- One link of a conveyor belt that rolls soft 57 mm balls along a steel floor. 85 make a loop: 850,000 a year.
- Pupils join and part links by hand, without tools or loose pins.
- Datum: the pitch line through the hinges; pitch 9.8 mm.
- Two 15-tooth sprockets on fixed shafts 342.9 mm (35 pitches) apart: teeth 4.2 mm thick, tip radius 25.56 mm, with round seats for a 3.4 mm roller on a radius of 23.56 mm.
- Two steel guides inside the loop, 19.05 mm apart and 1.2 mm thick. Their edges lie 1.1 mm outside the pitch line and 57.9 mm from the floor. They back the belt when balls lift it, and must leave each ball squeezed by about 2 mm.
- Bearing blocks 51 mm apart stand beside the belt, and the screw heads on them are 47 mm apart.
- Pull up to 23 N, both directions. Dry.

With no loose pins, each link carries its own. A 2.6 mm pin lies between two cheeks, and two hooks at the other end snap over the next link's pin. The hooks' mouths are 2.3 mm wide, so they spring 0.3 mm to let the pin in. Acetal is springy and runs dry, and a moulding gives the whole link in one shot.

The pin's middle has a 3.4 mm barrel, 4.6 mm long, for the sprocket. The hinge is 18.2 mm wide and passes between the guides. The plate above it is 38.1 mm wide and bears on their edges. Its underside lies 2.8 mm from the pitch line, which clears the sprocket's tooth tips by about 0.3 mm.

The plate is 2 mm thick, with two 1.2 mm ridges across it to grip the ball. From the guides that leaves 57.9 - 3.2 = 54.7 mm, a squeeze of 2.3 mm, or 1.8 mm once the guides' 0.5 mm of play is taken up. The mould parts in the plane of the pins, with steps up to the plate's underside. Neither half can free the hooks' bores, which are 2.8 mm wide behind the 2.3 mm mouths: each hook needs a side core that draws out under the plate, by more than the hook's 4.6 mm, before the link is ejected.

The part in CadQuery (millimetres):

```python
"""Tread link. x runs across the tread and z out of the loop, from the pitch line. Two hooks at +y snap over the pin of the link before;
its own pin lies at -y between two cheeks, with a barrel in the middle for the sprocket."""

from math import cos, radians, sin, tan
import cadquery as cq

P = 12.7  # hole pitch of the robot's steel frame, which places the sprockets' shafts
DRAFT = 1.0
HEAD_AT = 2 * P
NOSE_AT = 29 * P
TREAD_W = 38.1
TREAD_SPAN = 35
LINK_PITCH = (NOSE_AT - HEAD_AT) / TREAD_SPAN
LINK_L, LINK_PLATE, RIDGE_H, RIDGE_AT, RIDGE_BASE, RIDGE_SLOPE = 8.8, 2.0, 1.2, 2.65, 3.2, 15.0
LINK_SLOT = (8.1, 1.8)
LINK_UNDER, LINK_SHIFT = 2.8, 1.5  # the plate lies so far outside the pins, and so far toward its hooks
PIN_D, BARREL_D, BARREL_L, HINGE_W, CHEEK_T, CHEEK_R, HINGE_PLAY = 2.6, 3.4, 4.6, 18.2, 1.8, 2.3, 0.2
HOOK_R, HOOK_MOUTH, HOOK_LEG, HOOK_TAUT = 2.65, 2.3, 2.0, 0.08  # drawn as in a taut tread, where the pin lies at the far side of the hook


def polar(r, angle):
    return r * cos(radians(angle)), r * sin(radians(angle))


pin, hook, cheek = -LINK_PITCH / 2, LINK_PITCH / 2 - HOOK_TAUT, HINGE_W / 2 - CHEEK_T
front, tail, hook_x = LINK_SHIFT - LINK_L / 2, LINK_SHIFT + LINK_L / 2, BARREL_L / 2 + HINGE_PLAY

hook_w = cheek - HINGE_PLAY - hook_x
hook_plane = cq.Workplane("YZ", origin=(hook_x, 0, 0))
mouth = [(HOOK_MOUTH / 2, 0), (HOOK_MOUTH / 2, -PIN_D / 2), (HOOK_MOUTH / 2 + 0.3, -HOOK_LEG), (HOOK_R, -HOOK_LEG), (HOOK_R, -P)]
mouth_outline = [(hook - y, z) for y, z in mouth] + [(hook + y, z) for y, z in mouth[::-1]]
hook_side = (
    hook_plane.moveTo(hook, 0).circle(HOOK_R).extrude(hook_w)
    .union(
        hook_plane.polyline([(hook - HOOK_R, 0), (tail, 0), (tail, LINK_UNDER), (hook - HOOK_R - 0.3, LINK_UNDER)])
        .close().extrude(hook_w)
    )
    .cut(hook_plane.moveTo(hook, 0).circle((PIN_D + HINGE_PLAY) / 2).extrude(hook_w))
    .cut(hook_plane.polyline(mouth_outline).close().extrude(hook_w))
)

cheek_plane = cq.Workplane("YZ", origin=(cheek, 0, 0))
foot = polar(CHEEK_R, -50)
cheek_side = (
    cheek_plane.moveTo(pin, 0).circle(CHEEK_R).extrude(CHEEK_T)
    .union(
        cheek_plane.polyline([
            (pin, CHEEK_R), (pin + foot[0], foot[1]), (LINK_SHIFT, LINK_UNDER - 1.5),
            (LINK_SHIFT + 0.3, LINK_UNDER), (front, LINK_UNDER),
        ])
        .close().extrude(CHEEK_T)
    )
)

plate = (
    cq.Workplane("XY", origin=(0, LINK_SHIFT, LINK_UNDER))
    .rect(TREAD_W, LINK_L)
    .extrude(LINK_PLATE, taper=DRAFT)
)
ridges = (
    cq.Workplane("XY", origin=(0, LINK_SHIFT, LINK_UNDER + LINK_PLATE))
    .pushPoints([(0, -RIDGE_AT), (0, RIDGE_AT)])
    .rect(TREAD_W - 0.3, RIDGE_BASE)
    .extrude(RIDGE_H, taper=RIDGE_SLOPE)
)
slot_h = LINK_PLATE + RIDGE_H
slot_flare = 2 * slot_h * tan(radians(DRAFT))
slot = (
    cq.Workplane("XY", origin=(0, LINK_SHIFT - 0.7, LINK_UNDER))
    .rect(*LINK_SLOT)
    .workplane(offset=slot_h)
    .rect(LINK_SLOT[0] + slot_flare, LINK_SLOT[1] + slot_flare)
    .loft()
)

piece = plate.union(ridges).cut(slot)
for side in (hook_side, cheek_side):
    piece = piece.union(side).union(side.mirror("YZ"))
for d, length in ((PIN_D, 2 * cheek), (BARREL_D, BARREL_L)):
    piece = piece.union(cq.Workplane("YZ", origin=(-length / 2, pin, 0)).circle(d / 2).extrude(length))

result = piece
```
